This is the front end of a small servo motor: it bolts to the machine, carries the shaft's front bearing (191 N radial, 78 N axial) and keeps out water jets; 10,000 are needed a year. Measured rearward from the mounting face, with x toward the cables and y up, it has a 54 mm square flange with a 50 h7 pilot in a 3 mm recess and four M4 screws on a 60 mm circle at the diagonals, their 7 mm heads behind the flange. It holds a 26 x 4 mm shaft seal starting at -2 mm and a 26 x 8 mm bearing at 3 to 11 mm, retained by a plate on three M2.5 screws (radius 15.5 mm; 45, 165, 285 degrees), clears a 43.8 mm winding from 12.3 mm, and meets the frame at 21 mm, where a 47.92 mm nose, swollen to 47.98 mm by the stator shrunk into the frame, enters 3.3 mm behind a 1 mm O-ring, with four M3 screws at (±12.8, ±23.2) and a 2 mm dowel at (-23.5, 12.5).

One piece has to tie pilot, bearing and frame to one axis, so it is an A380 die casting with those seats turned afterwards. The flange is 5 mm thick. Behind it the body has 5 mm radius corner grooves, which make room for the M4 heads.

The bearing sits in a 37 mm boss, wide enough for the retaining screws' threads. A 22.5 mm throat leaves a shoulder 1 mm thick between seal and bearing; 78 N shears it at only about 1 MPa.

The metal behind the pilot would be 7 mm thick, a heavy lump for a casting. Four curved pockets from the front bring it down to 3.5 mm, and the 7 mm ribs left between them run toward the mounting screws.

The frame's nose enters a 48 mm bore, 4.05 mm deep, so the O-ring is squeezed to 0.75 mm. That bore does the centring, so the dowel's hole is 2.1 mm and only clocks the joint.

CAD program (build123d, mm):

```python
"""Front flange."""

from math import cos, dist, radians, sin, tan
from build123d import *

def polar(r, angle):
    return r * cos(radians(angle)), r * sin(radians(angle))


def corners(x, y):
    return [(x, y), (-x, y), (-x, -y), (x, -y)]


PITCH = {2: 0.4, 2.5: 0.45, 3: 0.5}
RUN_OUT = 2  # pitches of plain hole under a thread
STOCK = 0.5  # machining stock on castings
LEAD_IN = 0.4
DRAFT = 0.7
SIDE = 54
FACE_W, GROOVE_R, EDGE_R = 33.4, 5, 1.2
FRAME_AT = 21
TIES = corners(12.8, 23.2)
M3_DEPTH = 7
DOWEL = (-23.5, 12.5)
DOWEL_DEPTH = 3.2
DOWEL_SLIP = 2.1  # the dowel is tight in the frame and only clocks the flange, which the frame's nose centres
FLANGE_T, FLANGE_CORNERS, FLANGE_BLEND = 5, 71.5, 2
PILOT_D, PILOT_H = 50 - 0.01, 2.5
MOUNT_HOLE, MOUNT_CIRCLE, MOUNT_ANGLES = 4.5, 60, (45, 135, 225, 315)
MOUNTS = [polar(MOUNT_CIRCLE / 2, a) for a in MOUNT_ANGLES]
POCKET_ID, POCKET_OD, POCKET_FLOOR_AT, RIB_W, POCKET_R, POCKET_FLOOR_R, POCKET_DRAFT = 33.5, 45, 1, 7, 1.5, 0.8, 5
SEAL_D, SEAL_W, SEAL_AT, SEAL_LEAD = 26, 4, -2, 0.5  # a springless seal, narrower than the 7 mm of DIN 3760
THROAT_D, BOSS_D, WEB_AT = 22.5, 37, 4.5
FRONT_BEARING = (10, 26, 15.1, 15.7, 8)
FRONT_BEARING_AT = 3
KEEPER_AT = FRONT_BEARING_AT + FRONT_BEARING[4]
KEEPER_DEPTH = 5.7
KEEPER_R, KEEPER_ANGLES = 15.5, (45, 165, 285)
KEEPER_SCREWS = [polar(KEEPER_R, a) for a in KEEPER_ANGLES]
CORE_D = 46
CORE_AT = 18.7
LIP_T = 1
CAST_BORE = CORE_D - 2 * STOCK
GLAND_DEPTH = 0.75
REGISTER_D, FRAME_NOSE_AT = 48, CORE_AT - LIP_T
REGISTER_AT = FRAME_NOSE_AT - GLAND_DEPTH
UP, DOWN = (Align.CENTER, Align.CENTER, Align.MIN), (Align.CENTER, Align.CENTER, Align.MAX)
OUTWARD = (Align.MIN, Align.CENTER)
FLIP = Rot(180, 0, 0)


def lean(length, angle=DRAFT):
    return length * tan(radians(angle))


def section(points):
    """Half a round piece, to revolve about z: (diameter, z) or (diameter, z, corner radius)."""
    with BuildSketch(Plane.YZ) as s:
        with BuildLine():
            Polyline(*[(p[0] / 2, p[1]) for p in points], close=True)
        make_face()
        for d, z, r in (p for p in points if len(p) == 3):
            fillet(s.vertices().sort_by_distance((d / 2, z, 0))[0], r)
    return s.sketch


def to_axis(points):
    return section([(0, points[0][1]), *points, (0, points[-1][1])])


def grooved(z, length, angle=0, inset=0, seat=False, step=0):
    """The grooved square, drafted away from z. With seat, the +x side has no draft."""
    half, land = SIDE / 2 - inset, FACE_W / 2 - inset + step
    start = (Plane.XY if length > 0 else Plane.YX).offset(z if length > 0 else -z)
    with BuildPart() as p:
        with BuildSketch(start):
            Rectangle(2 * land, 2 * half)
            Rectangle(2 * half, 2 * land)
        extrude(amount=abs(length))
        if angle:
            draft([f for f in p.faces().filter_by(Axis.Z, reverse=True) if not (seat and f.center().X > half - 1)], start, angle)
        for radius, inner in ((EDGE_R, False), (GROOVE_R, True)):
            lengthwise = [e for e in p.edges() if abs(e.tangent_at().Z) > 0.9]
            near = (land, land) if inner else (land, half)
            fillet([e for e in lengthwise if dist(sorted((abs(e.center().X), abs(e.center().Y))), near) < 1], radius)
    return p.part


def ribbed_pockets(mouth, floor, inside, outside, rib, angles):
    """Curved pockets between radial ribs; they open toward the front."""
    start = Plane.XY.offset(mouth)
    with BuildPart() as p:
        with BuildSketch(start) as s:
            with Locations(Rot(0, 0, angles[0])):
                Circle(outside / 2)
                Circle(inside / 2, mode=Mode.SUBTRACT)
                with PolarLocations(0, len(angles)):
                    Rectangle(SIDE, rib, align=OUTWARD, mode=Mode.SUBTRACT)
            fillet(s.vertices(), POCKET_R)
        extrude(amount=floor - mouth)
    return [drafted_pocket(pocket, start) for pocket in p.solids()]


def drafted_pocket(pocket, mouth):
    with BuildPart() as p:
        add(pocket)
        draft(p.faces().filter_by(Axis.Z, reverse=True), mouth, POCKET_DRAFT)
        fillet(p.edges().group_by(Axis.Z)[-1], POCKET_FLOOR_R)
    return p.part


def from_rear(points, z):
    return Locations(*[Pos(x, y, z) for x, y in points])


def from_front(points, z=0):
    return Locations(*[Pos(x, y, z) * FLIP for x, y in points])


def drilled(d, depth):
    Cylinder(d / 2, depth, align=DOWN, mode=Mode.SUBTRACT)


def tapped(size, depth):
    drilled(size, depth)
    drilled(size - PITCH[size], depth + RUN_OUT * PITCH[size])


def reamed(d, depth):
    drilled(d, depth)
    drilled(d - 0.2, depth + 0.6)


PILOT_TURN = [(PILOT_D - 2 * LEAD_IN, -PILOT_H), (PILOT_D, LEAD_IN - PILOT_H), (PILOT_D, 0), (FLANGE_CORNERS + 2, 0)]
SEAL_BORE = [(SEAL_D + 2 * SEAL_LEAD, -PILOT_H), (SEAL_D, SEAL_LEAD - PILOT_H), (SEAL_D, SEAL_AT + SEAL_W), (THROAT_D, SEAL_AT + SEAL_W)]
FLANGE_REGISTER = [(REGISTER_D + 0.6, FRAME_AT), (REGISTER_D, FRAME_AT - 0.3), (REGISTER_D, REGISTER_AT), (CAST_BORE - 1, REGISTER_AT)]
FLANGE_BORE = [(FRONT_BEARING[1] + 2 * LEAD_IN, KEEPER_AT), (FRONT_BEARING[1], KEEPER_AT - LEAD_IN), (FRONT_BEARING[1], FRONT_BEARING_AT),
               (THROAT_D, FRONT_BEARING_AT), (THROAT_D, POCKET_FLOOR_AT)]


def front_flange_casting():
    with BuildPart() as p:
        with BuildSketch(Plane.XY.offset(-STOCK)):
            Rectangle(SIDE, SIDE)
        extrude(amount=FLANGE_T + STOCK, taper=DRAFT)
        revolve(to_axis([(FLANGE_CORNERS, -STOCK), (FLANGE_CORNERS - 0.3, FLANGE_T)]), Axis.Z, mode=Mode.INTERSECT)
        fillet([e for e in p.edges() if abs(e.tangent_at().Z) > 0.9], FLANGE_BLEND)
        add(grooved(FLANGE_T, FRAME_AT + STOCK - FLANGE_T, DRAFT, lean(FLANGE_T + STOCK)))
        with from_front([(0, 0)], -STOCK):
            Cone(PILOT_D / 2 + STOCK, PILOT_D / 2 + STOCK - lean(PILOT_H, 3), PILOT_H, align=UP)
        seat, throat = FRONT_BEARING[1] - 2 * STOCK, THROAT_D - 2 * STOCK
        revolve(to_axis([(SEAL_D - 2 * STOCK, -PILOT_H - STOCK), (SEAL_D - 3 * STOCK, SEAL_AT + SEAL_W - STOCK, 0.8),
                         (throat - 0.3, SEAL_AT + SEAL_W - STOCK), (throat, FRONT_BEARING_AT + STOCK),
                         (seat - 0.6, FRONT_BEARING_AT + STOCK, 0.8), (seat, KEEPER_AT + STOCK), (BOSS_D, KEEPER_AT + STOCK),
                         (BOSS_D + 0.8, WEB_AT, 1), (CAST_BORE - 1.1, WEB_AT, 1), (CAST_BORE - 0.2, REGISTER_AT + STOCK),
                         (REGISTER_D - 2 * STOCK - 0.4, REGISTER_AT + STOCK), (REGISTER_D - 2 * STOCK, FRAME_AT + STOCK)]), Axis.Z, mode=Mode.SUBTRACT)
        add(ribbed_pockets(-PILOT_H - STOCK, POCKET_FLOOR_AT, POCKET_ID, POCKET_OD, RIB_W, MOUNT_ANGLES), mode=Mode.SUBTRACT)
    return p.part


with BuildPart() as p:
    add(front_flange_casting())
    split(bisect_by=Plane.XY.offset(-PILOT_H))
    split(bisect_by=Plane.XY.offset(FRAME_AT), keep=Keep.BOTTOM)
    revolve(section([*PILOT_TURN, (PILOT_TURN[-1][0], -PILOT_H)]), Axis.Z, mode=Mode.SUBTRACT)
    with from_front([(0, 0)], KEEPER_AT):
        drilled(BOSS_D + 2, 2 * STOCK)
    for contour in (SEAL_BORE, FLANGE_REGISTER, FLANGE_BORE):
        revolve(to_axis(contour), Axis.Z, mode=Mode.SUBTRACT)
    with from_front(MOUNTS):
        drilled(MOUNT_HOLE, FLANGE_T)
    with from_rear(TIES, FRAME_AT):
        tapped(3, M3_DEPTH)
    with from_rear(KEEPER_SCREWS, KEEPER_AT):
        tapped(2.5, KEEPER_DEPTH)
    with from_rear([DOWEL], FRAME_AT):
        reamed(DOWEL_SLIP, DOWEL_DEPTH)

result = p.part
```
